A survey plane stands on two folding legs under its foam wing. Each needs a mount. Datum: the leg's pivot; y aft, z up, in mm.

- Leg: 9 thick, on an M3 x 25 screw. Down, its foot is 190 below the pivot; folded, it lies 62° aft.
- Down, a shoulder on the leg, 10.5 ahead of the pivot and 7 to 15 below it, needs a stop. Folded, the leg's rear edge needs another; that edge is about 7.3 from the leg's centre line, 26 from the pivot.
- A bought index plunger, M6 x 0.75, locks both positions. It lies 13 from the pivot, 31° aft of straight down, parallel to the pivot.
- Foam seat: 13.5 above the pivot; the bracket is glued to it. The rear spar's groove, open downward and 8.5 wide, crosses it 30 aft of the pivot; the spar's underside is 4.5 above the seat. A spar strip ends 19 ahead of the pivot.
- Loads at the foot: 32 N up, 16 N aft.
- Grass, dirt, 2,000 a year.

Aft drag on the foot is the hard case: 16 x 190 / 13 = 234 N on the plunger. I mould the bracket in PA6-GF30, with cheeks 5 mm thick, so the M6 thread bears over 6 x 5 mm at about 8 MPa on average. But the plunger sits in one cheek only, and its pin meets the leg about 4.2 mm inboard of the thread's middle. That tilts it with 234 x 4.2 = 983 N mm, which adds 6 x 983 / (6 x 5²) = 39 MPa at the cheek's inner face: about 47 MPa in all, where moist PA6-GF30 stands about 100.

The cheeks stand 9.5 mm apart at the pivot, 0.25 mm to each side of the leg. Walls between them are the stops: the front one meets the leg's shoulder, and the rear one meets the folded leg 26 mm from its pivot. Below that point the rear is cut away, so the leg can swing out.

Foam is the weakest neighbour, so the top is a plate of 60 x 54 mm, 3 mm thick. The drag tips it with 16 x 203.5 = 3,256 N mm. The rear spar's groove leaves the foam a section modulus of about 17,600 mm³, which gives 0.18 MPa at the plate's aft edge, about where light moulded foam yields. So a foam strip of 60 x 8.5 x 4.5 mm must be glued into the groove, between spar and plate, before the bracket goes in; with the full 60 x 54 mm bearing, the edge sees 0.11 MPa. The plate reaches 37 mm aft but only 17 mm forward, to clear the spar strip.

All walls draft 0.6° downward from the plate. The pivot and plunger holes run across that, so they are drilled, and the plunger's is tapped.

The model, in CadQuery:

```python
"""Leg bracket."""

import math
import cadquery as cq

DRAFT = 0.6
LEG_Z = 190
LEG_FOLD = 62
LEG_HUB = 7.8
LEG_FOOT = 4.5
LEG_T = 9
LEG_STOP = 10.5
LEG_SHOULDER = (-7, -15)
BRACKET, BRACKET_TOP, BRACKET_PLATE, BRACKET_CHEEK, BRACKET_LOW = (30, -17, 37), 203.5, 3, 5, -18  # half width, front, back
BRACKET_GAP = LEG_T / 2 + 0.25
PLUNGER_R = 13
PLUNGER_THREAD = 6
PLUNGER_AT = (PLUNGER_R * math.sin(math.radians(LEG_FOLD / 2)), -PLUNGER_R * math.cos(math.radians(LEG_FOLD / 2)))
PIVOT_D = 3.2
LEG_CHEEK = BRACKET_GAP + BRACKET_CHEEK


def leg_bracket_blank():
    half, front, back = BRACKET
    top, low = BRACKET_TOP - LEG_Z, BRACKET_LOW
    fold, reach = math.radians(LEG_FOLD), 26
    edge = LEG_HUB - (LEG_HUB - LEG_FOOT) * reach / (LEG_Z - LEG_FOOT)
    stop_y, stop_z = reach * math.sin(fold) + edge * math.cos(fold), edge * math.sin(fold) - reach * math.cos(fold)
    lean = math.tan(math.radians(DRAFT))
    outer, inner = LEG_CHEEK + (top - BRACKET_PLATE) * lean, BRACKET_GAP - low * lean
    height = top - BRACKET_PLATE - low

    plate = (
        cq.Workplane("XY", origin=(0, front, top - BRACKET_PLATE))
        .box(2 * half, back - front, BRACKET_PLATE, centered=(True, False, False))
        .edges("|Z")
        .fillet(3)
    )

    # the cheeks narrow downwards
    y0, y1 = -LEG_STOP - 3.5, stop_y + 3
    cheeks = (
        cq.Workplane("XY", origin=(0, (y0 + y1) / 2, top - BRACKET_PLATE))
        .rect(2 * outer, y1 - y0)
        .workplane(offset=-height)
        .rect(2 * (outer - height * lean), y1 - y0 - 2 * height * lean)
        .loft(ruled=True)
    )

    # the gap for the leg narrows upwards
    y0, y1 = -LEG_STOP - (LEG_SHOULDER[0] - low) * lean, stop_y + (stop_z - low) * lean
    gap = (
        cq.Workplane("XY", origin=(0, (y0 + y1) / 2, low))
        .rect(2 * inner, y1 - y0)
        .extrude(height, taper=DRAFT)
    )

    # room for the folded leg
    relief = (
        cq.Workplane("YZ")
        .polyline([(10, low - 1), (stop_y - 2, stop_z), (back, stop_z), (back, low - 1)])
        .close()
        .extrude(20, both=True)
    )
    return plate.union(cheeks).cut(gap).cut(relief)


blank = leg_bracket_blank()

# holes that are drilled after moulding
pivot = cq.Workplane("YZ").circle(PIVOT_D / 2).extrude(LEG_CHEEK + 1, both=True)
plunger = cq.Workplane("YZ").moveTo(*PLUNGER_AT).circle(PLUNGER_THREAD / 2).extrude(LEG_CHEEK + 1)

result = blank.cut(pivot).cut(plunger)
```
